When a prosthetic finger closes on an object, up to 100 N presses on a rubber pad under its first segment, and this part must pass that load to the segment's two steel side plates and not to its thin cover. From the knuckle axis, x forward and z up, the pad, 10 mm wide, runs from x = 21 to 35 mm; the plates are 1 mm thick, their lower edges lie 2.8 mm below the axis, rising slightly forward, and their inner faces stand 14 mm apart up to x = 27.5, closing to 7.2 mm at x = 34. Two links sweep between them down to a line from z = -2.1 at x = 21.6 to z = -6 at x = 36, the cover is 1.05 mm thick with a 7.6 mm slot and its outside falls from about 10 mm below the axis to 7.4 at the front, narrows from 18.5 mm wide to 15 and has lower corners of 5 to 6 mm radius, and 300 are made yearly.

Steel edges above, moving links between them and a curved cover below leave an odd-shaped space. Sintered PA12 fills it without a mould, and 300 small blocks share a build with other pieces.

The top rests on both plates' lower edges along the block's whole 14 mm, and is glued there. Between the plates it is cut away along the links' lowest line. Below, a rib 7.2 mm wide fills the cover's slot with 0.2 mm to each side and ends level with the skin, so the rubber pad lies on one smooth surface. To each side of the rib the block stays 0.2 mm clear of the cover's inside, so the block doesn't load the cover. The rubber pad does: it laps 1.2 mm onto the cover at each side, and an even grip puts up to a quarter of its force there. The cover's edges then give 0.2 mm and bear on the block, which takes the rest to the plates.

The front end is the weak spot. The rib is about 1.6 mm thick there, but only some 0.2 mm of nylon joins it to the seat under each plate, too little to count on in a sintered part. Two millimetres further back this is about 1 mm, so the end leans on the part behind it; a hard grip there is to be tested.

The model, in build123d:

```python
"""Pad block. Bridges the side plates' lower edges and fills the cover's slot, so that a grip bears on the steel."""

import math
from functools import cache
from build123d import *

CASE_HALF = 5.4
MEDIUM = 48
SHORT = 40
LINK_T = 1.2
LINK_GAP = 0.2
JOGGLE = 3.4
LINK_Y = tuple(CASE_HALF + LINK_GAP + LINK_T / 2 - step for step in (0, JOGGLE))  # mid-plane at the knuckle and at the middle joint
PLATE_T = 1
PLATE_JOGGLE = (27.5, 34)
PLATE_Y = tuple(y + LINK_T / 2 + LINK_GAP + PLATE_T / 2 for y in LINK_Y)
PLATE_ARM = (2.8, 2.3)
PLATE_ARM_AT = 19.5
COVER_HALF = 9.4
COVER_WALL = 1.05
COVER_OPEN = 21
PAD_W = 7.6
PAD_END = 0.73
PAD_FIT, LINK_FLOOR = 0.2, ((0.45, -2.1), (0.75, -6))  # between cover and pad block; under the links' sweep: share of the length, z
Y = Vector(0, 1, 0)
CUT, KEEP = Mode.SUBTRACT, Mode.INTERSECT


def outline(*corners):
    """A polygon; a corner's third number is its radius."""
    with BuildSketch() as flat:
        points = [c[:2] for c in corners]
        area = sum(a[0] * b[1] - a[1] * b[0] for a, b in zip(points, points[1:] + points[:1]))
        Polygon(*points[::1 if area > 0 else -1], align=None)
        for c in corners:
            if len(c) > 2 and c[2]:
                fillet(flat.vertices().sort_by_distance((*c[:2], 0))[0], c[2])
    return flat.sketch


def block(x0, x1, y0, y1, z0, z1):
    return Solid.make_box(x1 - x0, abs(y1 - y0), z1 - z0, Plane((x0, min(y0, y1), z0)))


def across(sketch, y0, y1, mode=Mode.ADD):
    """Extrudes a side view (x, z) from y0 to y1."""
    extrude(Plane.XZ.offset(-y0) * sketch, amount=abs(y1 - y0), dir=Y * math.copysign(1, y1 - y0), mode=mode)


def upward(sketch, z0, z1, mode=Mode.ADD, at=Location()):
    extrude(at * Pos(0, 0, z0) * sketch, amount=z1 - z0, dir=Plane(at).z_dir, mode=mode)


def even(rows, count):
    """Rows at even steps, on curves through the given ones that never overshoot."""
    steps = [math.hypot(b[0] - a[0], max(abs(v - u) for u, v in zip(a[1:5], b[1:5]))) for a, b in zip(rows, rows[1:])]
    rates = [[(v - u) / h for u, v in zip(a, b)] for a, b, h in zip(rows, rows[1:], steps)]
    slopes = [rates[0], *([2 * p * q / (p + q) if p * q > 0 else 0 for p, q in zip(a, b)] for a, b in zip(rates, rates[1:])), rates[-1]]
    out = []
    for i in range(count):
        s, k = i * sum(steps) / (count - 1), 0
        while k < len(steps) - 1 and s > steps[k]:
            s, k = s - steps[k], k + 1
        t, h = s / steps[k], steps[k]
        out.append([(1 + 2 * t) * (1 - t) ** 2 * a + t * (1 - t) ** 2 * h * p + t * t * (3 - 2 * t) * b + t * t * (t - 1) * h * q
                    for a, b, p, q in zip(rows[k], rows[k + 1], slopes[k], slopes[k + 1])])
    return out


@cache
def cover_body(length, wall=0.0):
    """The first segment's skin, or what lies wall under it. Rows: x, half width, z from, z to, radius above, radius below."""
    rows = ((-9, COVER_HALF, -13, 10.9, 3.5, 3), (2, COVER_HALF, -13, 10.5, 3.7, 3), (13, 9.3, -12.3, 9.1, 4.8, 4.5), (26.5, 9.2, -8.9, 7.5, 4.8, 5.9),
            (max(length / 2 + 10.5, 33.5), 7.6, -7.4, 6.7, 4.4, 4.9), (max(length - 3, SHORT), 6.1, -6.1, 6.1, 3.2, 3.2), (length + 12, 5.9, -6, 6, 2.8, 2.8))
    with BuildPart() as skin:
        loft([Plane.YZ.offset(x) * outline((wall - w, z0 + wall, low - wall), (w - wall, z0 + wall, low - wall), (w - wall, z1 - wall, top - wall), (wall - w, z1 - wall, top - wall))
              for x, w, z0, z1, top, low in even(rows, 18)])
    return skin.part


def pad_strip(length, wall, lap=0.0):
    """What lies wall under the cover's skin, over its slot and lap to each side."""
    return block(COVER_OPEN, length * PAD_END, -PAD_W / 2 - lap, PAD_W / 2 + lap, -15, 0) & cover_body(length, wall)


length = MEDIUM

(x0, z0), (x1, z1) = LINK_FLOOR
inside = list(zip((0, *PLATE_JOGGLE, length), [y - PLATE_T / 2 for y in PLATE_Y for _ in range(2)]))
with BuildPart() as links:
    across(outline((x0 * length, z0), (x1 * length, z1), (x1 * length, z0)), -COVER_HALF, COVER_HALF)
    upward(outline(*inside, *[(x, -y) for x, y in inside[::-1]]), -15, 0, KEEP)
with BuildPart() as part:
    add(pad_strip(length, COVER_WALL + PAD_FIT, COVER_HALF))
    add(pad_strip(length, 0, -PAD_FIT))
    across(outline((PLATE_ARM_AT, -PLATE_ARM[0]), (length, -PLATE_ARM[1]), (length, 1), (PLATE_ARM_AT, 1)), -COVER_HALF, COVER_HALF, CUT)
    add(links.part, mode=CUT)

result = part.part
```
